The rear wall of a control cabinet carries the connections. Datum: middle of its bottom edge on the deck, y sideways, z up.

It fits between side walls 296 mm apart and under a top sheet at z = 1066, all welded to it. Two M6 screws hold it to the deck, 15 mm in from its outer face, at y = ±110.

It takes a mains inlet M32 at y = 105, z = 270; M16 fittings at y = 105, z = 220, 180, 140 and 100; an earth stud M5 at y = -90, z = 120; and a 0.3 kg air regulator with M4 screws at y = -68 and -12, z = 300.

A removable cover, 256 x 390, is centred at z = 820. Its M4 screws are at y = ±118 and 0 and ±185 from its middle in height; its gasket's bore is 204 x 344. IP54; cables get tugged. 120 a year.

One folded sheet does this: 2 mm DC01, laser-cut with all its large openings, then bent once. The sheet is 296 wide and 1066 high, so it drops between the side walls and ends under the top sheet, ready to weld.

At the bottom a 24 mm flange turns inward with a 2 mm inside radius. It rests on the deck, stiffens the lower edge near the cable fittings and gives the two M6 screws a place inside, out of the dust.

Fitting holes are 0.4 mm over their threads, 32.4 and 16.4, so the parts go in after painting. The cover's opening is 200 x 340 with R6 corners, which leaves 2 mm of metal inside the gasket all round. Its six screw holes are 7.1 mm, for clinch standoffs: the cover then comes off from outside and no nut falls into the cabinet. Left as the laser cuts them, the sheet's edges would be sharp, and hands reach in through this opening: they are broken by 0.3 mm on both faces before the sheet is bent. Only the holes for the six standoffs and the pressed-in earth stud stay as cut, since a chamfer there takes away the metal that grips them.

The model, in build123d:

```python
"""Back sheet. z = 0 is the floor, 180 mm below the deck; the sheet's outer face lies at x = -125, and the cabinet's inside is toward +x."""

import math
from build123d import *

CLEARANCE = {3: 3.4, 4: 4.5, 5: 5.5, 6: 6.6, 8: 9.0, 10: 11.0, 12: 13.5}
EDGE_BREAK = 0.3  # cut edges are dressed on both faces before the sheet is bent
MOUNT_Z = 1272  # mounting face above the floor
CASTER_HEIGHT, PLATE, BASE_TUBE = 100, 10, (40, 60, 3)
DECK_Z = CASTER_HEIGHT + 2 * PLATE + BASE_TUBE[1]
MOUNT_PLATE = (210, 22)
HEAD_Z = MOUNT_Z - MOUNT_PLATE[1]
CABINET_X, CABINET_WIDTH, CABINET_TOP, SHEET = (-125, 525), 300, HEAD_Z - 2, 2
SLOPE_X = 125
SLOPE = 28
RETURN_FLANGE = 24
FLANGE_HOLES = (15, 110)
PANEL_CORNER = 6
COVER_Z = 1000
COVER_OPENING = (200, 340)
COVER_SCREWS = (236, 370)
EARTH_STUD = (5, 12)
BACK_STUD = (-90, 300)
BACK_FITTINGS = {"Mains inlet": (105, 450, 32), "Stop gland": (105, 400, 16), "Conveyor gland": (105, 360, 16), "Signal gland": (105, 320, 16),
                 "Safeguard socket": (105, 280, 16)}  # y, z, thread
REGULATOR_AT, REGULATOR_SCREWS = (-40, 480), 56  # y and z of its middle, clear of the inlet; distance between its screws
DOWN = (Align.CENTER, Align.CENTER, Align.MAX)


def frame(origin, z_dir, x_dir=None):
    return Plane(origin=origin, z_dir=z_dir, x_dir=x_dir).location


def grid_of(xs, ys, z=0.0):
    return [Pos(x, y, z) for x in xs for y in ys]


def pair(span):
    return (-span / 2, span / 2)


def drill(places, diameter, depth):
    with Locations(*places):
        Cylinder(diameter / 2, depth, align=DOWN, mode=Mode.SUBTRACT)


def rounded_outline(corners, plane=Plane.XY):
    """A sketch from its corners (u, v) or (u, v, radius)."""
    with BuildSketch() as sketch:
        with BuildLine():
            Polyline(*[c[:2] for c in corners], close=True)
        make_face()
        for u, v, r in (c for c in corners if len(c) == 3):
            fillet(sketch.vertices().sort_by_distance((u, v, 0))[0], r)
    return plane * sketch.sketch


def folded(path, sheet, plane):
    """The section of a folded sheet: path is one face, with the inside radius at each bend; the metal lies to its left."""
    ways = [(Vector(*b[:2]) - Vector(*a[:2])).normalized() for a, b in zip(path, path[1:])]
    lefts = [Vector(-w.Y, w.X) for w in ways]
    face, other = [], []
    for corner, before, after in zip(path, [lefts[0], *lefts], [*lefts, lefts[-1]]):
        across = Vector(*corner[:2]) + (before + after) * (sheet / (1 + before.dot(after)))
        turns_left = before.cross(after).Z > 0
        face.append((*corner[:2], *(r + sheet * turns_left for r in corner[2:])))
        other.append((across.X, across.Y, *(r + sheet * (not turns_left) for r in corner[2:])))
    return rounded_outline(face + other[::-1], plane)


def folded_cut_edges(blank, sheet):
    """The edges of a folded blank where a face of the sheet ends on a cut face."""
    cut = [face for face in blank.faces() if any(abs(edge.length - sheet) < 0.01 for edge in face.edges())]
    return [edge for face in cut for edge in face.edges() if abs(edge.length - sheet) > 0.01]


CABINET_HOLES = grid_of((CABINET_X[0] + FLANGE_HOLES[0], CABINET_X[1] - FLANGE_HOLES[0]), pair(2 * FLANGE_HOLES[1]))


def on_top(places, thickness):
    return [Pos(0, 0, thickness) * place for place in places]


def cabinet_corners(back, top, front, bottom):
    """Bottom back, top back, crest, nose and bottom front of the cabinet's side, each edge set in so far."""
    crest, nose, z = SLOPE_X - top * math.tan(math.radians(SLOPE / 2)), CABINET_X[1] - front, CABINET_TOP - top
    return [(CABINET_X[0] + back, DECK_Z + bottom), (CABINET_X[0] + back, z), (crest, z), (nose, z - (nose - crest) * math.tan(math.radians(SLOPE))), (nose, DECK_Z + bottom)]


def on_back(y, z):
    return frame((CABINET_X[0], y, z), (-1, 0, 0), (0, -1, 0))


_, _, CREST, NOSE, FRONT_FOOT = cabinet_corners(0, SHEET, SHEET, SHEET)
BACK_PATH = [(CABINET_X[0] + RETURN_FLANGE, DECK_Z + SHEET), (CABINET_X[0] + SHEET, DECK_Z + SHEET, SHEET), (CABINET_X[0] + SHEET, CREST[1])]
REGULATOR_HOLES = [on_back(*REGULATOR_AT) * hole for hole in grid_of(pair(REGULATOR_SCREWS), (0,))]
FITTING_PLACES = {name: on_back(y, z) for name, (y, z, _) in BACK_FITTINGS.items()}
STANDOFF = (7.1, 12)
COVER_FRAME = on_back(0, COVER_Z)
COVER_HOLES = grid_of(pair(COVER_SCREWS[0]), (0, *pair(COVER_SCREWS[1])))

with BuildPart() as back:
    extrude(folded(BACK_PATH, SHEET, Plane.XZ), CABINET_WIDTH / 2 - SHEET, both=True)
    for name, (_, _, hole) in BACK_FITTINGS.items():
        drill([FITTING_PLACES[name]], hole + 0.4, SHEET)
    with BuildSketch(Plane(COVER_FRAME)):
        RectangleRounded(*COVER_OPENING, PANEL_CORNER)
    extrude(amount=-SHEET, mode=Mode.SUBTRACT)
    drill(REGULATOR_HOLES, CLEARANCE[4], SHEET)
    drill(on_top(CABINET_HOLES[:2], DECK_Z + SHEET), CLEARANCE[6], SHEET)
    chamfer(folded_cut_edges(back, SHEET), EDGE_BREAK)
    # The holes for the standoffs and the earth stud stay as cut, so they come after the chamfer
    drill([COVER_FRAME * hole for hole in COVER_HOLES], STANDOFF[0], SHEET)
    drill([on_back(*BACK_STUD)], EARTH_STUD[0], SHEET)

result = back.part
```
